Under a crossbeam at the top of a lifting mast, two cheeks 91 mm apart hold a 35 mm pin with a chain sheave and a cable or hose pulley side by side. The pin's axis lies 108 below the beam. The sheave's rim has a radius of 76, and a keeper bar fills the space between rim and beam. With the pump at relief pressure the chain pulls the pin down with at most 42 kN; as the sheave sits 22.5 off centre, about 30 kN of it reaches one cheek. An M6 screw, 27 from the pin's axis, must stop the pin from turning or sliding out. The truck has two such pairs, which makes 240 cheeks a year.

The cheek hangs in tension, so a flat S355 plate welded under the beam does the job. It is 15.88 thick and 80 wide, laser-cut.

Its weakest section runs through the pin hole and the M6 thread: 80 − 35.3 − 6 = 38.7 mm of width, or 615 mm². With 30 kN that is 49 MPa. The pin presses on the hole with 30,000 / (35 × 15.88) = 54 MPa. Both leave room for shock and for the weld.

The hole is 35.3, so the pin slides in by hand once both cheeks are welded. Under it the plate runs on to 45 below the axis, and its lower corners are rounded to 38, which follows the pin and removes idle metal.

Only one cheek of a pair needs the keeper thread. All have it, so there is one part to cut and no wrong place to weld it.

The model, in CadQuery:

```python
"""Sheave cheek."""

import cadquery as cq

T16 = 15.88
T51 = 50.8
CROWN_TOP = 4134
CROWN_Z = CROWN_TOP - T51
PIN_D = 35
SHEAVE_Z = 3975
KEEPER = 27

top = CROWN_Z - SHEAVE_Z

cheek = (
    cq.Workplane("YZ")
    .moveTo(0, (top - 45) / 2)
    .rect(80, top + 45)
    .extrude(T16 / 2, both=True)
    .edges("|X")
    .edges("<Z")
    .fillet(38)
    .faces(">X")
    .workplane(origin=(0, 0, 0))
    .pushPoints([(0, 0)])
    .hole(PIN_D + 0.3)
    .pushPoints([(KEEPER, 0)])
    .hole(6)
)

result = cheek
```
